A small ball valve at the back of a chiller drains its coolant. The user screws a hose fitting into it and turns its lever, so the valve needs a firm hold on the base. Heights count from the base's upper face, depths rearward from the valve's front shoulder.

- The valve's axis is horizontal, 58 mm high. Its body is 21 mm across flats.
- From the shoulder a G1/4 male thread points forward, 9 mm long. A female hose fitting, 17 mm across flats, screws on to it and can clamp a sheet against the shoulder.
- The base has two 3.3 mm pilot holes at 21 mm depth, 20 mm to either side of the axis.
- An elbow under the valve comes down to 19.6 mm height. The rear panel is at 32 mm depth.
- A hand may push or pull the valve along its axis with 100 N.
- Coolant drips on it.
- 1,500 needed a year.

A 100 N pull on the valve bends the bracket's foot as far as its screws, and that sets the sheet. With 2.5 mm steel, 56 mm wide less two 4.8 mm holes, the stress is 100 N × 58 mm / (46.4 × 2.5² / 6 mm³) = 120 MPa. Sheet of 1.5 mm would see about 330 MPa and could stay bent. Thicker sheet would take thread from the hose fitting, which now keeps 6.5 mm, nearly five turns.

The part is an L, laser cut from DC01 and bent once. Powder coat protects it from dripping coolant.

The valve's thread passes a 13.5 mm hole, and the hose fitting clamps the sheet against the shoulder, so the valve needs no screws of its own. The web rises 16 mm above the axis and backs the whole shoulder.

The foot runs 30 mm rearward, under the valve, and stops short of the rear panel. Its two 4.8 mm holes are 40 mm apart, which puts the screws to either side of the valve's body and gives them a base against twisting.

The model, in build123d:

```python
"""Drain bracket. y counts rearward from the web's front face, 2.5 mm ahead of the valve's shoulder; z counts up from the base."""

import math
from build123d import *

X, Y, Z = Vector(1, 0, 0), Vector(0, 1, 0), Vector(0, 0, 1)
SIDES = (-1, 1)
CUT = Mode.SUBTRACT
CLEAR_M4 = 4.8
CLEAR_G14 = 13.5
PAN = 2
CASTOR_H = 100
BASE_Z = CASTOR_H + PAN
DRAIN = Vector(-102, 535, 160)
DRAIN_ENDS = (12, 21)
DRAIN_BRACKET_HALF = 28
DRAIN_BRACKET_OVER = 16
DRAIN_SHEET = 2.5
DRAIN_FOOT = 30
DRAIN_BRACKET_Y = DRAIN.Y - DRAIN_ENDS[0] - DRAIN_SHEET
DRAIN_SCREWS = [(DRAIN.X + s * 20, DRAIN.Y + 9) for s in SIDES]


def block(xs, ys, zs, mode=Mode.ADD):
    """A box between two values of each coordinate."""
    with Locations((min(xs), min(ys), min(zs))):
        Box(*(abs(b - a) for a, b in (xs, ys, zs)), align=Align.MIN, mode=mode)


def rod(start, way, d, length, mode=Mode.ADD):
    """A cylinder from a point, or from each of a list of points."""
    with Locations(*[Plane(Vector(p), z_dir=way).location for p in (start if isinstance(start, list) else [start])]):
        Cylinder(d / 2, length, align=(Align.CENTER, Align.CENTER, Align.MIN), mode=mode)


def drill(start, way, d, depth):
    rod(start, way, d, depth, CUT)


def setback(t, angle=90, radius=None):
    """From a bend's outside corner to where the flat begins."""
    return ((radius or t) + t) * math.tan(math.radians(angle / 2))


def flange(a, b, out, up, t, high, angle=90, radius=None):
    """A bend and its leg. a to b is the outside corner; the sheet arrives along out and folds toward up; high counts from the corner."""
    a, b, outer = Vector(a), Vector(b), (radius or t) + t
    back = setback(t, angle, radius)
    centre = Vector(-back, outer)
    ray = [Vector(math.sin(math.radians(angle * k / 2)), -math.cos(math.radians(angle * k / 2))) for k in range(3)]
    leg = Vector(-ray[2].Y, ray[2].X) * (high - back)
    outside, inside = ([centre + r * size for r in ray] for size in (outer, outer - t))
    with BuildSketch(Plane(a, out, out.cross(up))) as section:
        with BuildLine():
            ThreePointArc(*outside)
            Polyline(outside[2], outside[2] + leg, inside[2] + leg, inside[2])
            ThreePointArc(*inside)
            Line(inside[0], outside[0])
        make_face()
    extrude(section.sketch, (b - a).length, dir=(b - a).normalized())


half, high = DRAIN_BRACKET_HALF, DRAIN.Z - BASE_Z
with BuildPart() as bracket:
    block((-half, half), (0, DRAIN_SHEET), (setback(DRAIN_SHEET), high + DRAIN_BRACKET_OVER))
    flange(X * -half, X * half, -Z, Y, DRAIN_SHEET, DRAIN_FOOT)
    drill(Z * high, Y, CLEAR_G14, DRAIN_SHEET)
    drill([(x - DRAIN.X, y - DRAIN_BRACKET_Y, 0) for x, y in DRAIN_SCREWS], Z, CLEAR_M4, DRAIN_SHEET)

result = bracket.part
```
